Two of these blades make one anticlockwise propeller on a 150 g quadcopter. Each swings freely on its own screw, so that it folds for packing. Datum: the hinge axis, z up from the top of the motor's bell, in mm.

- Hinge: 5.1 from the rotor's axis; the partner's hinge is opposite.
- Screw: shoulder 2.4 across and 4.7 high, head 3.8 across and 1 high.
- The bell reaches 8.9 from the rotor's axis.
- The next rotor's axis is 127 away and takes a mirrored propeller of the same size, so stay within 58 of the hinge.
- Lift: 0.18 N per blade at 8,000 rpm; top speed 10,200 rpm.
- It will hit grass, twigs and fingers, and should survive.
- 400,000 a year.

A strike is certain, so the blade is moulded in PA6, which bends where a stiffer plastic would snap.

It reaches 53.5 mm from the hinge, for a propeller 117 mm across; that leaves about 9 mm to the next one. The chord is widest near 20 mm out, at 13.6 mm. The pitch falls from about 18° there to 9° at the tip, because the tip moves faster through the air. Thickness tapers from 1.9 to 0.7 mm, and both edges keep 0.6 mm, so they fill in the mould. They can still cut a finger: at 10,200 rpm the tip moves at 0.0586 x 1,068 = 63 m/s, so the user's manual must warn to keep hands away until the rotors stop.

At 10,200 rpm a blade of about 0.65 g, with its centre of mass 26 mm from the rotor's axis, pulls with 0.00065 x 0.026 x 1,068² = 19 N. The root is 5.6 mm across with a 2.6 mm bore, so 13 mm² carries it at 1.5 MPa.

The screw's head sits in a counterbore. The root under it is 4.5 mm high on a 4.7 mm shoulder, so a tight screw never clamps the blade.

CAD program (build123d, mm):

```python
"""Blade A."""

import functools
import math
from build123d import *

SIDES = (1, -1)
BLADE = [
    (1.5, 2.0, -2.0, 3.9, 2.9, 1.9), (5, 3.6, -3.8, 4.4, 2.1, 1.7), (9, 4.8, -5.4, 4.8, 1.3, 1.4), (14, 5.4, -7.0, 5.0, 0.7, 1.2),
    (20, 5.5, -8.1, 5.0, 0.5, 1.1), (26, 5.3, -8.3, 4.8, 0.8, 1.0), (33, 4.8, -7.8, 4.6, 1.3, 1.0), (40, 4.0, -6.6, 4.3, 1.9, 0.9),
    (47, 3.2, -4.8, 4.0, 2.5, 0.8), (53.5, 2.3, -2.7, 3.7, 2.9, 0.7),
]
BLADE_EDGE = 0.6  # land along both edges
ROOT_D = 5.6
ROOT_HIGH = 5.5
SHOULDER_D = 2.4
SHOULDER_HIGH = 4.7
BLADE_HEAD_D = 3.8


def turned(profile, x=0, y=0):
    """A profile (radius, z), revolved about an upright axis."""
    return Pos(x, y) * Rot(0, 0, 53) * Solid.revolve(Face(Wire.make_polygon([(r, 0, z) for r, z in profile])), 360, Axis.Z)


def eased(rows, count):
    """Rows at even steps of their first number, on curves that pass through the given rows and never overshoot them."""
    rates = [[(v - u) / (b[0] - a[0]) for u, v in zip(a, b)] for a, b in zip(rows, rows[1:])]
    slopes = [rates[0], *([2 * p * q / (p + q) if p * q > 0 else 0 for p, q in zip(a, b)] for a, b in zip(rates, rates[1:])), rates[-1]]
    out = []
    for i in range(count):
        s = rows[0][0] + (rows[-1][0] - rows[0][0]) * i / (count - 1)
        k = max(k for k in range(len(rows) - 1) if rows[k][0] <= s + 1e-9)
        h = rows[k + 1][0] - rows[k][0]
        t = (s - rows[k][0]) / h
        out.append([(1 + 2 * t) * (1 - t) ** 2 * a + t * (1 - t) ** 2 * h * p + t * t * (3 - 2 * t) * b + t * t * (t - 1) * h * q
                    for a, b, p, q in zip(rows[k], rows[k + 1], slopes[k], slopes[k + 1])])
    return out


def camber(row, t):
    """A point on a blade's middle surface: t is 0 at the trailing edge and 1 at the leading edge."""
    x, lead, trail, lead_z, trail_z, _ = row
    return Vector(x, trail + (lead - trail) * t, trail_z + (lead_z - trail_z) * t + 0.18 * (lead - trail) * t * (1 - t))


def blade_section(row):
    steps = [k / 6 for k in range(7)]
    half = [(BLADE_EDGE + (row[5] - BLADE_EDGE) * math.sin(math.pi * t ** 1.4)) / 2 for t in steps]
    upper, lower = ([camber(row, t) + (0, 0, way * h) for t, h in zip(steps, half)] for way in SIDES)
    return Wire([Edge.make_spline(upper, parameters=steps), Edge.make_line(upper[-1], lower[-1]), Edge.make_spline(lower[::-1], parameters=steps), Edge.make_line(lower[0], upper[0])])


def blade_bore():
    r, head = SHOULDER_D / 2 + 0.1, BLADE_HEAD_D / 2 + 0.1
    return turned([(0, -1), (r + 0.06, -1), (r, SHOULDER_HIGH - 0.15), (head, SHOULDER_HIGH - 0.15), (head, ROOT_HIGH + 1), (0, ROOT_HIGH + 1)])


@functools.cache
def make_blade_a():
    """Turns anticlockwise. It lies along x from its hinge, and z = 0 is the top of the bell."""
    r = ROOT_D / 2
    with BuildPart() as blade:
        add(Solid.make_loft([blade_section(row) for row in eased(BLADE, 14)]))
        add(turned([(0, 0.05), (r - 0.08, 0.05), (r, 3.4), (r - 0.05, ROOT_HIGH), (0, ROOT_HIGH)]))
        add(blade_bore(), mode=Mode.SUBTRACT)
    return blade.part


result = make_blade_a()
```
